We need 2,000 stirrer shafts a year for a laboratory water bath. Each hangs from a motor in the head above the tank and turns a propeller under water, with no lower bearing.

Take the lower face of the motor's coupling as zero and measure down:

- Coupling: bore 5.00 mm, open for 12 mm upward to the end of the motor's shaft. A set screw bears 7 mm up.
- Head's floor plate: underside at 7.2 mm, with a 7 mm hole. A V-ring for 6 mm shafts seals against it and turns with the shaft.
- Guard: a 15 mm hole at 107 mm.
- Propeller: plastic, about 2 g, seated at 119 mm. Its blind hole is tapped M4, right-hand, 10.7 mm deep.

It turns clockwise seen from above, at 2,600 rpm, with 18 W at most. The water reaches 100 °C and may hold detergent. The propeller must not work loose.

I turn the shaft from 6 mm bar in stainless 316, which suits hot water with detergent. The long middle part keeps the bar's diameter, which is also the V-ring's size.

The upper end is turned to 4.97 mm over 12 mm, a close fit in the coupling. The shoulder below it seats against the coupling's face and sets the propeller's depth.

The lower end is threaded M4 and 9.5 mm long, so it stops short of the bottom of the tapped hole. The propeller seats on the 6 mm shoulder instead, and the water's drag tightens the right-hand thread. A relief, 3 mm thick and 1.5 mm long, lets the thread run out before that shoulder. It is the weakest section: 18 W / 272 rad/s = 66 N·mm, and 66 x 16 / (π x 3³) = 12 MPa.

Whirling is unlikely. Held rigidly at its shoulder, the shaft has a stiffness of about 22 N/mm at the tip, with some 9 g moving there: √(22,000 / 0.009) / 6.28 = 249 Hz. The motor's give lowers this, but the shaft runs at only 43 Hz.

The part in build123d (millimetres):

```python
"""Shaft. Hangs from its upper shoulder at z = 0; the tip is threaded for the propeller."""

from build123d import *

EDGE_BREAK = 0.5
SHAFT_D = 6
MOTOR_SHAFT_D = 5
SHAFT_FIT = 0.03
SHAFT_L = 119
SPIGOT_L = 12
TIP_D = 4
TIP_L = 9.5
RELIEF_D = 3
RELIEF_L = 1.5


def turned(*profile):
    """A solid of revolution about z, from (radius, z) points."""
    with BuildPart() as part:
        with BuildSketch(Plane.XZ):
            Polygon(*profile, align=None)
        revolve(axis=Axis.Z)
    return part.part


def ring(bore, d, start, end):
    return turned((bore / 2, start), (d / 2, start), (d / 2, end), (bore / 2, end))


with BuildPart() as shaft:
    Cylinder((MOTOR_SHAFT_D - SHAFT_FIT) / 2, SPIGOT_L, align=(Align.CENTER, Align.CENTER, Align.MIN))
    Cylinder(SHAFT_D / 2, SHAFT_L, align=(Align.CENTER, Align.CENTER, Align.MAX))
    Cylinder(TIP_D / 2, SHAFT_L + TIP_L, align=(Align.CENTER, Align.CENTER, Align.MAX))
    ends = shaft.edges().sort_by(Axis.Z)
    chamfer([ends[0], ends[-1]], EDGE_BREAK)
    add(ring(RELIEF_D, SHAFT_D, -SHAFT_L - RELIEF_L, -SHAFT_L), mode=Mode.SUBTRACT)

result = shaft.part
```
